This frame carries the right-hand running gear of a tracked pool robot. Datum: mid-plane x = 0; places are (y, z), y tailward, z from the tread.

- Tub wall: x 146 to 147; holes for 4.2 mm screws at (-96, 42), (72, 44), (80, 92), (110, 58), (144, 89).
- Roller bushes: 23 mm outside, at (-174, 37) and (177, 37).
- Rollers, on the same axes: ends at x 151.6; flaps 92 mm across, out to x 145.5.
- Tub's nose: at y -140 where z is 71, rounded into the side wall from a 25 mm corner at the floor. The gap that this corner leaves beside the nose roller is to be closed.
- Tail wheel's bush: bore narrowing outward from 24.9 to 24.3 mm, x 162.4 to 190, at (150.7, 69.6). It brings 500 N at x 172 when the drive blocks. A cap with an 18.9 mm boss, 4 mm long, closes it at x 190.4, held by a 4.2 mm screw in the middle.
- Motor snout: 27.6 mm, at (136.4, 109.1).
- Wheels and track: from x 164 outward.

Along the line from nose axle to tail wheel:

- side panel: 9 mm pins at 100 ±20 and 228 ±31, shoulders at x 178; hooks at 165 ±35, gripping at x 152;
- trim weight: 80 x 45 x 6 mm, centred at 164; its lid has 3.5 mm screws on the line, at 118.5 and 209.5.

Under water; 20,000 yearly.

So many seats in one plane call for a single moulding, and ABS holds their places well. The frame is a tray shaped like the track's inside: a 2.5 mm plate with a rim, 10.4 mm deep in all, which ends 1.6 mm short of the wheels.

The hard case is 500 N on the tail wheel's stub. It acts 10 mm from the root, where the stub is 24.6 mm outside and about 20 mm inside, so it bends at about 6 MPa. Eleven ribs, 1.9 mm thick, carry this from the stub into plate and rim. The stub is hollow from both ends to avoid a thick core, and tapers 0.6° to leave the mould.

Five bosses bridge the gap to the tub's wall. Four tall sockets take the panel's pins, and two slots its hooks. The weight lies in a walled pocket with 0.5 mm of room all round, between two screw bosses for a lid. A shelf at the nose closes the corner between roller and tub.

The part in CadQuery (millimetres):

```python
"""Right frame."""

import math
import cadquery as cq

DRAFT = 0.7
MIDDLE, LARGE = 3.5, 4.2  # thread-forming screws
PILOT = {MIDDLE: 2.8, LARGE: 3.3}
BOSS = {MIDDLE: 7.4, LARGE: 8.8}
PITCH = 10.25  # of the track's inner teeth; every second one has a cross rib outside
NOSE_TEETH, TAIL_TEETH, TRACK_TEETH = 20, 40, 94
NOSE_R, TAIL_R = NOSE_TEETH * PITCH / math.tau, TAIL_TEETH * PITCH / math.tau
BELT = 2.5
TREAD = 3.1
TRACK_X = 164
WEDGE = 0.1  # half the angle between the two runs, in radians
for _ in range(9):
    RUN = (TRACK_TEETH * PITCH - math.pi * (NOSE_R + TAIL_R)) / 2 - WEDGE * (TAIL_R - NOSE_R)
    WEDGE = math.atan((TAIL_R - NOSE_R) / RUN)
SPAN = RUN / math.cos(WEDGE)
NOSE = (-174, NOSE_R + BELT / 2 + TREAD)  # y, z of the axles
TAIL = (NOSE[0] + RUN, TAIL_R + BELT / 2 + TREAD)
STUB_D = 24.6
STUB_END = 190.4
EYE_D = 23  # a roller bush's seat
MODULE = 2
PINION_TEETH = 12
RING_TEETH = 54
MESH = MODULE * (RING_TEETH - PINION_TEETH) / 2
DRIVE_ANGLE, BRUSH_ANGLE = 110, -math.degrees(math.asin((TAIL[1] - NOSE[1]) / MESH))
DRIVE, BRUSH = [(TAIL[0] + MESH * math.cos(math.radians(a)), TAIL[1] + MESH * math.sin(math.radians(a))) for a in (DRIVE_ANGLE, BRUSH_ANGLE)]
FRAME_X, FRAME_H, FRAME_R = 152, 10.4, (29.5, 62.5)
POSTS = [(100, 20), (100, -20), (228, 31), (228, -31)]
POST_D, SOCKET_X, PANEL_HOOK = 9, 178, (165, 35)
TRIM = (80, 45, 6)  # flat bar; with the floats it leaves the flooded robot 6 N heavy in water, and upright
POCKET, POCKET_AT, POCKET_H, POCKET_SCREW = (TRIM[0] + 1, TRIM[1] + 1), 164, TRIM[2] + 2.7, 45.5
FRAME_SCREWS = [(-96, 42), (72, 44), (80, 92), (110, 58), (144, 89)]  # y, z
SPOKES, SPOKE_R, SPOKE_T = (20, 60, 100, 140, 160, 180), 100, 1.9  # ribs that brace the tail wheel's stub: their angles each side of the line, reach and thickness
SHELF_Y, SHELF_Z = -141, 71
TUB_PLAN, TUB_R = ((0, -135.5), (146, -131.5)), 25  # x, y of the tub's nose and front corner, and the corner's radius
FLOOR_Z = 16
NOSE_LEAN = 8.5
SNOUT_D = 27.6


def tan(degrees):
    return math.tan(math.radians(degrees))


def polar(radius, degrees):
    return radius * math.cos(math.radians(degrees)), radius * math.sin(math.radians(degrees))


def place(solid, *places):
    """Copies of a solid, one at each place."""
    return cq.Workplane().pushPoints(places).eachpoint(lambda loc: solid.moved(loc))


def post(d, height, draft=DRAFT):
    """A round post or core that narrows from d by its draft; a negative height hangs down."""
    end = d / 2 - abs(height) * tan(draft)
    return cq.Solid.makeCone(d / 2, end, abs(height), cq.Vector(0, 0, 0), cq.Vector(0, 0, math.copysign(1, height)))


def pilot(screw, depth):
    """The cored hole for a thread-forming screw, from its mouth."""
    return post(PILOT[screw], depth, 0.6)


def oblong(width, length, radius):
    sketch = cq.Sketch().rect(width, length)
    return sketch.vertices().fillet(radius) if radius > 0 else sketch


def pad(width, length, height, radius=0, draft=DRAFT):
    """A block or rib with rounded corners that narrows by its draft; a negative height hangs down."""
    less = abs(height) * tan(draft)
    foot = oblong(width, length, radius)
    end = oblong(width - 2 * less, length - 2 * less, radius and max(radius - less, 0.2))
    return cq.Workplane().placeSketch(foot, end.moved(cq.Location((0, 0, height)))).loft(ruled=True).val()


def turned(*profile):
    """A profile of (radius, z), revolved about z."""
    return cq.Workplane("XZ").polyline(profile).close().revolve(360, (0, 0, 0), (0, 1, 0))


def tub_corner(z, gap=0.5):
    """The outline of the tub's front corner at a height, with a gap round its wall."""
    (nose_x, nose_y), (x, y) = TUB_PLAN
    slope = (y - nose_y) / (x - nose_x)
    start = math.degrees(math.atan(slope)) - 90
    dx, dy = polar(TUB_R / math.cos(math.radians(start / 2)), start / 2)
    wall = []
    for k in range(9):
        way = polar(1, start * (1 - k / 8))
        lean = tan(DRAFT) + (tan(NOSE_LEAN) - tan(DRAFT)) * way[1] ** 2
        reach = TUB_R + (z - FLOOR_Z) * lean + gap
        wall.append((x - dx + reach * way[0], y - dy + reach * way[1]))
    return (
        cq.Workplane("ZX", origin=(0, z, 0))
        .spline(wall, parameters=list(range(9)))
        .lineTo(wall[-1][0], -80)
        .lineTo(90, -80)
        .lineTo(90, wall[0][1] - (wall[0][0] - 90) * slope)
        .close()
        .val()
    )


def tub_side(z):
    return TUB_PLAN[1][0] + (z - FLOOR_Z) * tan(DRAFT)


def teardrop(more, z):
    """The outline round two circles on the nose and tail axles."""
    nose, tail = FRAME_R[0] + more, FRAME_R[1] + more
    touch = 90 + math.degrees(math.asin((tail - nose) / SPAN))
    small = [polar(nose, a) for a in (touch, 180, -touch)]
    large = [(SPAN + x, y) for x, y in (polar(tail, a) for a in (-touch, 0, touch))]
    return (
        cq.Workplane(origin=(0, 0, z))
        .moveTo(*small[0])
        .threePointArc(small[1], small[2])
        .lineTo(*large[0])
        .threePointArc(large[1], large[2])
        .close()
        .val()
    )


def drop_body(*rows):
    """A teardrop through rows of (how much larger, z)."""
    return cq.Workplane(obj=cq.Solid.makeLoft([teardrop(more, z) for more, z in rows], True))


def on_axle_line(body):
    """Moves a body to the line of the axles on a side frame, whose x and y are the robot's y and z."""
    return body.rotate((0, 0, 0), (0, 0, 1), math.degrees(WEDGE)).translate((*NOSE, 0))


plate, top = FRAME_X + 2.5, FRAME_X + FRAME_H
screws = [(POCKET_AT + side * POCKET_SCREW, 0) for side in (-1, 1)]

tray = drop_body((0, FRAME_X), (-FRAME_H * tan(DRAFT), top)).cut(drop_body((-2.4, plate), (-2.2, top)))

# fittings
frame = (
    tray
    .union(place(post(POST_D + 4.6, SOCKET_X - plate), *((*p, plate) for p in POSTS)))
    .union(place(pad(POCKET[0] + 4.4, POCKET[1] + 4.4, POCKET_H - 2.5, 4), (POCKET_AT, 0, plate)))
    .union(place(post(BOSS[MIDDLE], POCKET_H - 2.5), *((*p, plate) for p in screws)))
)
for start, end in ((12, POCKET_AT - POCKET_SCREW - 3), (POCKET_AT + POCKET_SCREW + 3, SPAN - 11)):
    frame = frame.union(place(pad(end - start, 1.6, 6), ((start + end) / 2, 0, plate)))
frame = frame.union(place(pad(1.6, 2 * (FRAME_R[0] + 46 * math.tan(WEDGE)) - 3, 6), (46, 0, plate), (256, 0, plate)))

spoke = pad(SPOKE_R - STUB_D / 2, SPOKE_T, top - plate).moved(cq.Location(((SPOKE_R + STUB_D / 2) / 2, 0, 0)))
angles = sorted({side * a % 360 for a in SPOKES for side in (-1, 1)})
spokes = place(spoke, *(cq.Location((SPAN, 0, plate), (0, 0, angle)) for angle in angles))
frame = frame.union(drop_body((-1, plate), (-1, top)).intersect(spokes))

# it closes the corner between roller and tub
shelf = place(pad(40, 2.5, -42, draft=0.55), (SHELF_Y + 20, SHELF_Z + 1.2, FRAME_X + 2)).cut(
    cq.Workplane(obj=cq.Solid.makeLoft([tub_corner(FLOOR_Z - 0.5), tub_corner(110)], True))
)

frame = (
    on_axle_line(frame)
    .union(shelf)
    .union(place(post(EYE_D + 5, top - plate), (*NOSE, plate), (*BRUSH, plate)))
    .union(place(post(SNOUT_D + 4.6, 4), (*DRIVE, plate)))
    .union(place(post(STUB_D + 5, top - plate), (*TAIL, plate)))
    .union(place(post(STUB_D + 2 * (TRACK_X - plate) * tan(0.6), STUB_END - plate, 0.6), (*TAIL, plate)))
)
for y, z in FRAME_SCREWS:
    frame = frame.union(place(post(BOSS[LARGE], tub_side(z) + 0.06 - FRAME_X), (y, z, FRAME_X)))
    frame = frame.union(place(post(BOSS[LARGE], 9), (y, z, FRAME_X)))

# pockets
hooks = [(PANEL_HOOK[0], side * (PANEL_HOOK[1] - 2), plate) for side in (-1, 1)]
frame = (
    frame
    .cut(on_axle_line(place(post(POST_D + 0.3, plate - SOCKET_X, 0.6), *((*p, SOCKET_X) for p in POSTS))))
    .cut(on_axle_line(place(pad(*POCKET, POCKET_H, 1.2, -DRAFT), (POCKET_AT, 0, plate))))
    .cut(on_axle_line(place(pilot(MIDDLE, -POCKET_H), *((*p, plate + POCKET_H - 2.5) for p in screws))))
    .cut(on_axle_line(place(cq.Workplane().box(13.4, 4.2, 6).val(), *hooks)))
)

frame = (
    frame
    .cut(place(post(EYE_D - 0.02, -FRAME_H, 0.55), (*NOSE, top), (*BRUSH, top)))
    .cut(place(post(SNOUT_D + 0.4, FRAME_H), (*DRIVE, FRAME_X)))
)

# the stub is hollow from both ends, with the cap's boss in it
cap_seat = turned((0, 0), (9.6, 0), (9.55, -4.1), (0, -4.1))
hollow = turned(
    (BOSS[LARGE] / 2, -6.5),
    (9.6, -6.5),
    (9.95, top - 2.4 - STUB_END),
    (12, top - 4 - STUB_END),
    (12.2, -40),
    (0, -40),
    (0, -19),
    (BOSS[LARGE] / 2 - 0.15, -19),
)
frame = (
    frame
    .cut(cap_seat.translate((*TAIL, STUB_END)))
    .cut(hollow.translate((*TAIL, STUB_END)))
    .cut(place(pilot(LARGE, -16), (*TAIL, STUB_END - 4.1)))
    .cut(place(pilot(LARGE, 16), *((y, z, tub_side(z)) for y, z in FRAME_SCREWS)))
)

result = frame
```
